A clear guard panel, 6 mm of polycarbonate, has a service opening beside the control cabinet, 400 mm wide and 760 high. This part closes it from outside and comes off only with tools. Measured from the opening's lower left corner, seen from inside, the panel has 8 mm holes at x = −14 and 414, at heights of 30, 380 and 730. The panel's own fixing screws stand at x = −41 under washers 18 mm across, and the part may not lie on them. People outside should still see in, and a hand must not get past the edge. It meets the same knocks as the panel round it. Forty a year.

I make it of the panel's own material and thickness, 6 mm polycarbonate. It is then as clear and as tough as the guard it completes, and both sheets grow alike with heat, so the screws are not dragged sideways.

It overlaps the opening by 28 mm all round, which makes it 456 × 816. The washers at x = −41 reach to −32, so the overlap stays 4 mm clear of them. The six holes lie in the middle of the lap, 14 mm from both edges. A washer of 18 mm then bears fully on sheet, with 5 mm to spare on each side.

The holes are 8 mm like the panel's, for M6 screws with locknuts behind. Three a side hold the long edges down. The outline is a plain rectangle, routed from sheet together with its holes.

The model, in CadQuery:

```python
"""Hatch cover, drawn as seen from inside, its outer face on z = 0. The opening's lower left corner is at x = -1390, y = 270."""

import cadquery as cq

PANEL_T = 6
PANEL_HOLE = 8
HATCH, HATCH_LAP, HATCH_SCREW_Z = (-1390, -990, 270, 1030), 28, (300, 650, 1000)  # beside the cabinet, under a screwed cover

HATCH_POINTS = [(y, z) for y in (HATCH[0] - HATCH_LAP / 2, HATCH[1] + HATCH_LAP / 2) for z in HATCH_SCREW_Z]
u0, u1, v0, v1 = HATCH

result = (
    cq.Workplane("XY")
    .moveTo((u0 + u1) / 2, (v0 + v1) / 2)
    .rect(u1 - u0 + 2 * HATCH_LAP, v1 - v0 + 2 * HATCH_LAP)
    .extrude(PANEL_T)
    .faces(">Z")
    .workplane(origin=(0, 0, 0))
    .pushPoints(HATCH_POINTS)
    .hole(PANEL_HOLE)
)
```
